- Seats a round battery pod under a drone's tubular hull. One sits near each end of the pod.
- Datum: hull axis. Hull diameter 88.9 mm; pod diameter 60 mm, its axis 78.45 mm straight below.
- A thin metal cage wraps the pod but stays open at the top, 15 mm either side of the middle. This part must bear on the pod itself.
- A 9 mm steel band goes round hull and pod at the same place and pulls them together.
- The pod weighs on its two bands with 127 N when the drone hits the water; it must not roll or shift sideways.
- Up to 20 mm of length is free along the pod.
- Flooded with salt water. Four a year.

Two cylinders would touch along a line and roll. This block fills the space between them with a hollow face for each, 44.45 and 30 mm in radius, so the band pulls everything into place.

It is 24 mm wide, which leaves about 3 mm to the cage on each side. The gap between the cylinders makes it 4 mm thick in the middle and about 8 mm at its edges. At 12 mm long it is wider than the 9 mm band.

Two opposed curves in a small piece, four times a year, are quickest sintered from PA12 powder. Nylon doesn't corrode, and it keeps the hull's metal off the pod.

The band carries the pod's pull. The block only has to bear the squeeze, which comes from the band's tension: the pod hangs below, so its load eases the block. Each band must squeeze with more than 64 N, half the pod's load, to keep the pod seated. Even a band drawn to 1000 N, which presses with both its sides, puts 2000 N on 24 x 12 mm. That is about 7 MPa, and sintered PA12 bears over 40 MPa.

CAD program (CadQuery, mm):

```python
"""Pod block."""

import cadquery as cq

TUBE_D = 88.9
TUBE_R = TUBE_D / 2
POD_D = 60
POD_GAP = 4
POD_Y = -(TUBE_R + POD_GAP + POD_D / 2)
POD_BLOCK = (24, 12)

tube = cq.Workplane("XY").circle(TUBE_R).extrude(POD_BLOCK[1], both=True)
pod = cq.Workplane("XY").center(0, POD_Y).circle(POD_D / 2).extrude(POD_BLOCK[1], both=True)

saddle = (
    cq.Workplane("XY")
    .box(POD_BLOCK[0], -POD_Y, POD_BLOCK[1])
    .translate((0, POD_Y / 2, 0))
    .cut(tube)
    .cut(pod)
)

result = saddle
```
